Two crossing levers must swing open by themselves after each squeeze, 25,000 times, in oil and damp. Design the spring, 50,000 a year.

Datum: pivot axis, midway between the levers, with x along the tool's middle line toward the hand. Each lever offers a 2 mm hole through 3 mm plate. The plates lie above and below the middle plane, 0.05 mm from it. The holes sit at (16.4, ±10.7) with the tool open and (18.4, ±6.5) with it closed, the upper plate's on the +y side. The spring goes on last, from the outer faces.

It must give at least 30 N mm about the pivot when open, to lift a lever, and no more than 450 N mm when closed. Between x = 32 and 41 the covered handles close to a gap of 5.6 mm; above and below them is free. The ends shouldn't slip out if a leg is lifted.

The holes come 8.2 mm closer at each squeeze, and the handles leave little room between them. I use 1.4 mm music wire, formed on a CNC machine, stress relieved and blackened.

One and a half open turns make a coil 8.8 mm across. Laid flat it wouldn't fit the 5.6 mm gap, so it stands on edge and takes about 5.4 mm. 

One leg leaves at the top and runs over the upper lever. The other is the same leg turned half round and passes under the lower one, so both hook in from the outer faces. Each end goes through its plate and 0.8 mm beyond. It leans 9° outward, so it cocks in the hole if the leg is lifted; at that angle the wire takes up 1.9 mm of the 2 mm hole.

The program draws the spring as it sits in the open tool. Each leg must be formed 5° wider than that, or it wouldn't push at all when open. So formed, I estimate 77 N mm open and 300 N mm closed. Torque and life are to be tested.

The part in FreeCAD (millimetres):

```python
"""Return spring, drawn as it sits in the open tool; each leg is formed 5 degrees wider."""

import math

import FreeCAD as App
import Part
from FreeCAD import Vector

PLATE = 3  # cold-rolled strip
SPRING_HOLE_D, SPRING_HOLE = 2, (19.5, 1.2)
OPEN = 29.5  # each lever from the tool's middle line; the pivot's play lets it open 0.4 more
PLAY = 0.1  # gap between the two plates
WIRE = 1.4
COIL_X, COIL_R, COIL_PITCH, COIL_TURNS, COIL_LEAN = 36.3, 3.7, 2.5, 1.5, 22
COIL_AXIS = Vector(0, math.cos(math.radians(COIL_LEAN)), math.sin(math.radians(COIL_LEAN)))
RUN_OUT, KINK_R = 3.5, 3
HOOK_R, HOOK_RISE = 2.25, 2  # a round bend, and the leg high enough above the lever to clear the handle's cover
HOOK_OVER, HOOK_RAKE = 0.8, 9  # the end passes through and leans outward, so it cocks in its hole if the leg is lifted


def bent_wire(points, radii):
    """Straight runs through the points, with a round bend at each inner one."""
    edges, start = [], points[0]
    for corner, after, radius in zip(points[1:], points[2:], radii):
        back, on = (start - corner).normalize(), (after - corner).normalize()
        half = back.getAngle(on) / 2
        bend_start = corner + back * (radius / math.tan(half))
        bend_mid = corner + (back + on).normalize() * (radius / math.sin(half) - radius)
        bend_end = corner + on * (radius / math.tan(half))
        edges.append(Part.makeLine(start, bend_start))
        edges.append(Part.Arc(bend_start, bend_mid, bend_end).toShape())
        start = bend_end
    return edges + [Part.makeLine(start, points[-1])]


def spring_path():
    """Front hook, leg and kink; the open coil, which stands on edge; the rear leg, turned half round."""
    height = COIL_TURNS * COIL_PITCH
    first_turn = App.Placement(
        Vector(COIL_X, 0, 0) + COIL_AXIS * (height / 2),
        App.Rotation(Vector(0, -COIL_AXIS.z, COIL_AXIS.y), Vector(-1, 0, 0), COIL_AXIS * -1, "ZXY"),
    )
    helix = Part.makeHelix(COIL_PITCH, height, COIL_R, 0, True)
    helix.Placement = first_turn
    coil = helix.Edges[0]
    coil_start = first_turn.multVec(Vector(COIL_R, 0, 0))

    turn, (x, y) = math.radians(OPEN), SPRING_HOLE
    bears = Vector(
        x * math.cos(turn) - y * math.sin(turn),
        x * math.sin(turn) + y * math.cos(turn) + (SPRING_HOLE_D - WIRE) / 2,
        PLAY / 2,
    )
    rake = math.radians(HOOK_RAKE)
    hook = Vector(0, -math.sin(rake), math.cos(rake))
    leg = [
        bears - hook * HOOK_OVER,
        bears + hook * (PLATE + HOOK_RISE),
        coil_start - Vector(RUN_OUT, 0, 0),
        coil_start,
    ]
    rear_leg = [Vector(p.x, -p.y, -p.z) for p in reversed(leg)]
    return Part.Wire(
        [*bent_wire(leg, (HOOK_R, KINK_R)), coil, *bent_wire(rear_leg, (KINK_R, HOOK_R))]
    )


path = spring_path()
end = path.Edges[0]
section = Part.makeCircle(
    WIRE / 2, end.valueAt(end.FirstParameter), end.tangentAt(end.FirstParameter)
)
result = path.makePipeShell([Part.Wire(section)], True, True, 0)
Part.show(result)
```
